We need the plate that carries the tool of a vertical linear-motor axis and ties its moving members together. Datum: the motor's axis, and the common front face of the rail shoe and the heel over the rail's end. Above and below are meant with the axis laid level and the rail beneath it.

- Shoe and rail, both 15 wide, reach from 23.5 to 48 below the axis, with M6 threads 29.5 and 41.75 below.
- The 20 mm magnet slider lies on the axis with an M8 thread. Its coupling's conical seat, 17 across, bears 4 mm behind the datum face. A spherical washer of radius 12 goes under the screw's head. The slider must be free to align itself.
- Tool: four M5 on a 35 mm square, centred 14 below the axis, with 7 mm centring sleeves.
- A spring arm, 15 thick, bolts to the side, 29 from the axis: 7 mm sleeves 16.5 above and 18.5 below, both centred 2.5 mm ahead of the datum face, and one M5 screw, through the upper sleeve.

Walls may lie 24 above the axis and 30 to the side away from the arm. Thrust is 255 N; a crash puts 165 Nm on the rail joint.

The plate passes close to walls, so it is 58 wide and ends 23 mm above the axis, which leaves 1 mm to both. It is milled from 6061-T6, 15 mm thick to match the arm.

Shoe and rail sit in a pocket 5 mm deep and 15.1 wide, with relieved corners so that their square edges seat. The pocket stops the plate from turning, and two M6 screws hold it. At 8.3 kN each, 6.25 and 18.5 mm above the rail's lower edge, they resist 205 Nm against the 165 Nm of a crash.

The slider's M8 screw runs in a 10 mm hole. The outer washer swivels in a spherical seat cut straight into the plate. At 22 Nm the screw pulls with about 13.7 kN on 122 mm², or 112 MPa, which 6061-T6 bears. A 19 mm counterbore, 9.5 deep, sinks the screw's head below the tool face.

The model, in CadQuery:

```python
"""Front plate.

Drawn with the motor's axis lying level. The origin is on that axis in the plate's back face, 5 mm behind the datum face;
x runs toward the tool face, z points up, away from the rail, and the spring arm is on the -y side.
"""

import math
import cadquery as cq

PITCH = {2: 0.4, 3: 0.5, 4: 0.7, 5: 0.8, 6: 1.0, 8: 1.25}
CLEARANCE = {4: 4.5, 5: 5.5, 6: 6.6}
DRILL_POINT = 140
EDGE = 0.5
GRID = 35  # tool face: four M5 on 35 x 35, each under a 7 H7 seat for a centring sleeve
GRID_THREAD = 10
SLEEVE_D = 7
SLEEVE_SEAT = 1.6
CORNER_D, CORNER_IN, SLOT_PLAY = 4, 0.5, 0.1  # corner reliefs and side play of the pockets that take square pieces
AXIS_Z = 51
BLOCK_W = 60
HALF_H = 24
RAIL_W = 15
RAIL_H = 12.5
GUIDE_H = 24
PLATE_T = 15
SET_BACK = 1  # keeps the plate and the arm clear of the walls that they pass
SHOE_H = 12
SIDE_THREAD, RAIL_POCKET, RAIL_SEAT_D, RAIL_SEAT = 12, 5, 11, 6.4
COUPLING_BORE, COUPLING_SEAT_D, COUPLING_SEAT, SOCKET_D, RECESS = 10, 19, 9.5, 16, 1
WASHER_R = 12
PLATE_W, PLATE_H = BLOCK_W - 2 * SET_BACK, AXIS_Z + HALF_H - SET_BACK
CAR_Z = AXIS_Z - HALF_H
RAIL_Z = CAR_Z - GUIDE_H
RAIL_MID = RAIL_Z + RAIL_H / 2
RAIL_TOP = RAIL_Z + RAIL_H
SHOE_MID = RAIL_TOP + SHOE_H / 2
GRID_PAIR = [-GRID / 2, GRID / 2]
TOOL_Z = PLATE_H / 2 - AXIS_Z
SOCKET_X = PLATE_T - COUPLING_SEAT + math.sqrt(WASHER_R**2 - (SOCKET_D / 2) ** 2)  # the centre of the plate's spherical seat, from its back
ARM_SLEEVES = [z - SET_BACK for z in GRID_PAIR]  # above the motor's axis


def point_depth(d):
    return d / 2 / math.tan(math.radians(DRILL_POINT / 2))


def core_depth(size, depth):
    return depth + 2 * PITCH[size]


def grid_hole(depth=GRID_THREAD):
    """An M5 mounting thread under the seat of a centring sleeve."""
    core_d = 5 - PITCH[5]
    core = core_depth(5, depth)
    return (
        cq.Workplane("XZ")
        .polyline([
            (0, 0),
            (SLEEVE_D / 2, 0),
            (SLEEVE_D / 2, -SLEEVE_SEAT),
            (5 / 2, -SLEEVE_SEAT),
            (5 / 2, -depth),
            (core_d / 2, -depth),
            (core_d / 2, -core),
            (0, -core - point_depth(core_d)),
        ])
        .close()
        .revolve(360, (0, 0), (0, 1))
        .val()
    )


def pocket_corners(width, top):
    return [(side * ((width + SLOT_PLAY) / 2 - CORNER_IN), top - CORNER_IN) for side in (-1, 1)]


def open_pocket(width, top, depth):
    """A pocket that is open below; a square piece lies against its roof, clear of its corners."""
    return (
        cq.Workplane("YZ")
        .moveTo(0, top - AXIS_Z / 2)
        .rect(width + SLOT_PLAY, AXIS_Z)
        .extrude(depth)
        .pushPoints(pocket_corners(width, top))
        .circle(CORNER_D / 2)
        .extrude(depth)
    )


plate = (
    cq.Workplane("YZ")
    .moveTo(0, TOOL_Z)
    .rect(PLATE_W, PLATE_H)
    .extrude(PLATE_T)
    .edges("|X")
    .chamfer(EDGE)
    .faces("<X or >X")
    .edges()
    .chamfer(EDGE)
)

# the outer spherical washer bears on the whole of this seat, and swivels in it
half_angle = math.asin(SOCKET_D / 2 / WASHER_R) / 2
socket = (
    cq.Workplane("XY")
    .moveTo(SOCKET_X - WASHER_R, 0)
    .threePointArc(
        (SOCKET_X - WASHER_R * math.cos(half_angle), WASHER_R * math.sin(half_angle)),
        (PLATE_T - COUPLING_SEAT, SOCKET_D / 2),
    )
    .lineTo(PLATE_T - COUPLING_SEAT, 0)
    .close()
    .revolve(360, (0, 0), (1, 0))
)
recess = cq.Workplane("YZ").circle(COUPLING_SEAT_D / 2).extrude(RECESS)
plate = (
    plate.cut(socket)
    .cut(recess)
    .cut(open_pocket(RAIL_W, RAIL_TOP + SHOE_H - AXIS_Z, RAIL_POCKET))  # takes the shoe and the rail's end
)

tool_hole = grid_hole()
plate = (
    plate.copyWorkplane(cq.Workplane("YZ", origin=(PLATE_T, 0, 0)))
    .pushPoints([(0, 0)])
    .cboreHole(COUPLING_BORE, COUPLING_SEAT_D, COUPLING_SEAT)
    .pushPoints([(0, RAIL_MID - AXIS_Z), (0, SHOE_MID - AXIS_Z)])
    .cboreHole(CLEARANCE[6], RAIL_SEAT_D, RAIL_SEAT)
    .pushPoints([(y, TOOL_Z + z) for y in GRID_PAIR for z in GRID_PAIR])  # tool face
    .cutEach(lambda loc: tool_hole.moved(loc), True)
)

side_hole = grid_hole(SIDE_THREAD)
plate = (
    plate.copyWorkplane(cq.Workplane("XZ", origin=(0, -PLATE_W / 2, 0)))
    .pushPoints([(PLATE_T / 2, z) for z in ARM_SLEEVES])
    .cutEach(lambda loc: side_hole.moved(loc), True)  # the arm's screw takes the upper thread; the lower one stays free
)

result = plate
```
